- Job: rear wall, deck and front face of a bench syringe pump. 400 a year.
- Datum: deck top, under the lead screw, midway between the sides; x right, y rearward.
- Rail on the deck: eight M3 screws, x -77 to 63 at 20 pitch, y -36.
- End block: M4 at (-91, -54), (-91, 13.5).
- Syringe holder: M4 at (71, -58), (93, -58), (74, -19), (91, -19), (74, 13.5). An 11 mm guide passes at (82, -55). Its belt pocket, 20 x 23, opens downward at (85, 0).
- Front: touch module, visible area 95 x 54, its middle 2.5 above that of four M3 fixings at ±59, ±29; readable from above.
- Rear, 43 below the deck: flatted M12 necks at x -70 and -42, switch body 18.9 x 12.7 at -12.
- A motor and its bracket hang to 70 below the deck.
- Room: 220 wide, 170 deep.
- Drips, 70% ethanol.

One strip of 1.5 mm DC01 can form rear wall, deck, face and lip, so every opening is laser cut in the flat and three bends do the rest. No tool has to be paid off over 400 pieces.

The strip is 197 wide and open at both ends for welded side plates. It stands 75 high, which covers the motor's 70. The face slopes at 45 degrees: 86 mm of face then uses 61 mm of depth, and the whole cover is 150 deep. All bends have 1.5 inside radius, and the holes stay clear of them.

Rail and display fixings are 4.2 holes for pressed-in M3 nuts and standoffs, since 1.5 mm of sheet holds too little thread. The M4 holes are 4.5, which lets the blocks be aligned before tightening. The guide gets a 12 mm hole. The window is 98 x 57, 1.5 mm clear of the visible area all round. The M12 holes keep flats so that the units can't turn. Yellow powder coat protects the steel.

CAD program (build123d, mm):

```python
"""Cover."""

import math
from build123d import *

WIDTH, HEIGHT, LIP = 200, 75, 14
FRONT, REAR = -128, 22
SHEET, BEND_R = 1.5, 1.5
DECK_FRONT = FRONT + HEIGHT - LIP  # the face slopes at 45 degrees
INSIDE = WIDTH - 2 * SHEET
CLINCH_HOLE = 4.2
M4_CLEAR = 4.5
VIEW_L, VIEW_W, VIEW_UP = 97, 56, 2.5
WINDOW_L, WINDOW_W, WINDOW_CORNER = VIEW_L + 1, VIEW_W + 1, 1
DISPLAY_HOLES = [(x, y) for x in (-59, 59) for y in (-29, 29)]
REAR_Z, FUSE_X = -43, -70
SOCKET_X, SWITCH_X = -42, -12
NECK_HOLE, NECK_FLATS, SWITCH_CUT = 12.4, 11.4, (19.2, 13)  # M12 necks with flats, and room for the powder
RAIL_X = -7
RAIL_Y = -36
RAIL_HOLES = [(RAIL_X + 20 * (i - 3.5), RAIL_Y) for i in range(8)]
BLOCK_END = 97
BLOCK_L = 30
HOLDER_X = BLOCK_END - BLOCK_L / 2
POST_Y = -55
HOLDER_SCREWS = [(-11, -58), (11, -58)]
BRACKET_SCREWS = [(-8, -19), (9, -19), (-8, 13.5)]  # these also carry the motor
POCKET_X = 3
POCKET_L = 20
POCKET_W = 23
POCKET_R = 3.5
END_L = 12
END_X = END_L - BLOCK_END  # its inner face
END_SCREWS = [(-END_L / 2, y) for y in (-54, 13.5)]
BUSH_HOLE = 12
FACE = Plane(origin=(0, (FRONT + DECK_FRONT) / 2, (LIP - HEIGHT) / 2), x_dir=(1, 0, 0), z_dir=(0, -1, 1))
BACK = Plane(origin=(0, REAR, REAR_Z), x_dir=(1, 0, 0), z_dir=(0, 1, 0))


def rounded(*corners):
    """A polygon of (x, y) or (x, y, radius) corners."""
    with BuildSketch() as outline:
        Polygon(*[c[:2] for c in corners], align=None)
        for x, y, radius in (c for c in corners if len(c) == 3):
            fillet(outline.vertices().sort_by_distance((x, y, 0))[0], radius)
    return outline.sketch.face() if outline.sketch.face().normal_at().Z > 0 else -outline.sketch.face()


def housing_outline(inset=0):
    radius, mitre = BEND_R + SHEET - inset, inset * math.tan(math.radians(22.5))
    return rounded((REAR - inset, -HEIGHT), (REAR - inset, -inset, radius), (DECK_FRONT + mitre, -inset, radius),
                   (FRONT + inset, LIP - HEIGHT - mitre, radius), (FRONT + inset, -HEIGHT))


def deck_holes():
    with BuildSketch() as holes:
        with Locations(*RAIL_HOLES):
            Circle(CLINCH_HOLE / 2)
        with Locations(*[(END_X + x, y) for x, y in END_SCREWS], *[(HOLDER_X + x, y) for x, y in HOLDER_SCREWS + BRACKET_SCREWS]):
            Circle(M4_CLEAR / 2)
        with Locations((HOLDER_X, POST_Y)):
            Circle(BUSH_HOLE / 2)
        with Locations((HOLDER_X + POCKET_X, 0)):
            RectangleRounded(POCKET_L, POCKET_W, POCKET_R)
    return holes.sketch


def face_holes():
    with BuildSketch() as holes:
        with Locations((0, VIEW_UP)):
            RectangleRounded(WINDOW_L, WINDOW_W, WINDOW_CORNER)
        with Locations(*DISPLAY_HOLES):
            Circle(CLINCH_HOLE / 2)
    return holes.sketch


def rear_holes():
    with BuildSketch() as holes:
        with Locations((FUSE_X, 0), (SOCKET_X, 0)):
            Circle(NECK_HOLE / 2)
        Rectangle(WIDTH, NECK_FLATS, mode=Mode.INTERSECT)
        with Locations((SWITCH_X, 0)):
            Rectangle(*SWITCH_CUT)
    return holes.sketch


with BuildPart() as cover:
    with BuildSketch(Plane.YZ):
        add(housing_outline())
        add(housing_outline(SHEET), mode=Mode.SUBTRACT)
    extrude(amount=INSIDE / 2, both=True)
    for plane, holes in ((Plane.XY, deck_holes()), (FACE, face_holes()), (BACK, rear_holes())):
        with BuildSketch(plane):
            add(holes)
        extrude(amount=-SHEET, mode=Mode.SUBTRACT)

result = cover.part
```
